- Closes the sealed motor room in the top of a crawler's camera lift; removed for motor repairs.
- Datum: front edge and centre line of the housing's flat seat, in mm. The seat is 41 wide and ends at a step 226.3 aft.
- Seal: 2 mm rubber cord in the housing, along a rounded rectangle from 8.4 to 120.6 aft and 17.6 to each side. It is squeezed by 0.5 and pushes up with about 1.5 N per mm.
- Housing threads: M3 at 4.2, 124.7 and 214 aft, 10.5 to each side.
- Side covers lie flat on the housing's sides, 41 apart. From 62 aft to past the step they rise 3.3 above the seat, beside the lid.
- A cable arches over the front part and must not catch. Pipe crowns may rub the top.
- Water outside; 150 a year.

Between the first two pairs of screws the lid spans 120 mm with the cord pushing up all the way, so stiffness decides. Both long runs of cord together push with 3 N/mm. A 5 mm steel plate 40.4 mm wide then bows by about 0.1 mm, which leaves 0.4 mm of the squeeze. A 3 mm plate is 4.6 times as limp and would lose about half of it.

A flat plate needs no milling: it is laser cut from 304 stainless sheet, which pipe crowns may scratch without harm. The six holes are drilled and countersunk, so the screw heads lie flush under the cable. The plate is then tumbled, which takes the burr off its edges.

It is 226 mm long, 0.3 mm short of the step, and 40.4 mm wide, a little less than the seat. The side covers stand 41 mm apart as well, so a lid of the seat's full width would have no gap to them, and a plate cut 0.1 mm over size would jam between them or hold them off the housing. The width of 40.4 mm leaves 0.3 mm on each side and still reaches 2.6 mm past the cord's centre line. Its corners have a 2 mm radius.

CAD program (OpenSCAD, mm):

```openscad
// Lift lid. x runs aft from the crawler's front axle, so the brief's datum is at x = 128; z = 0 is the lid's underside.

$fn = 96;

eps = 0.01;
SIDES = [-1, 1];  // left, right
CLEAR = 3.4;  // M3, ISO 273, medium
SINK = 2.24;  // ISO 10642 head, in thread diameters
HOUSING_X = [128, 381];
HOUSING_HALF = 20.5;
LIFT_LID_HALF = HOUSING_HALF - 0.3;  // clears the side covers, which lie on the housing's sides
LIFT_LID_END = 354;
LIFT_LID_T = 5;
LIFT_LID_R = 2;
LIFT_LID_SCREW = 3;
LIFT_LID_SCREWS = [for (p = [[132.2, 10.5], [252.7, 10.5], [342, 10.5]], s = SIDES) [p[0], s * p[1]]];

module oblong(a0, a1, b0, b1, r = 0) {
    offset(r = r) offset(delta = -r)
        translate([a0, b0]) square([a1 - a0, b1 - b0]);
}

// A through hole down from z = 0, with a 90 degree countersink.
module countersink(d, sink, depth) {
    translate([0, 0, -depth - eps]) cylinder(d = d, h = depth + 2 * eps);
    sink_depth = (sink - d) / 2;
    translate([0, 0, -sink_depth])
        cylinder(r1 = d / 2, r2 = sink / 2 + eps, h = sink_depth + eps);
}

module lift_lid() {
    difference() {
        linear_extrude(LIFT_LID_T)
            oblong(HOUSING_X[0], LIFT_LID_END, -LIFT_LID_HALF, LIFT_LID_HALF, LIFT_LID_R);
        for (p = LIFT_LID_SCREWS)
            translate([p[0], p[1], LIFT_LID_T])
                countersink(CLEAR, SINK * LIFT_LID_SCREW, LIFT_LID_T);
    }
}

lift_lid();
```
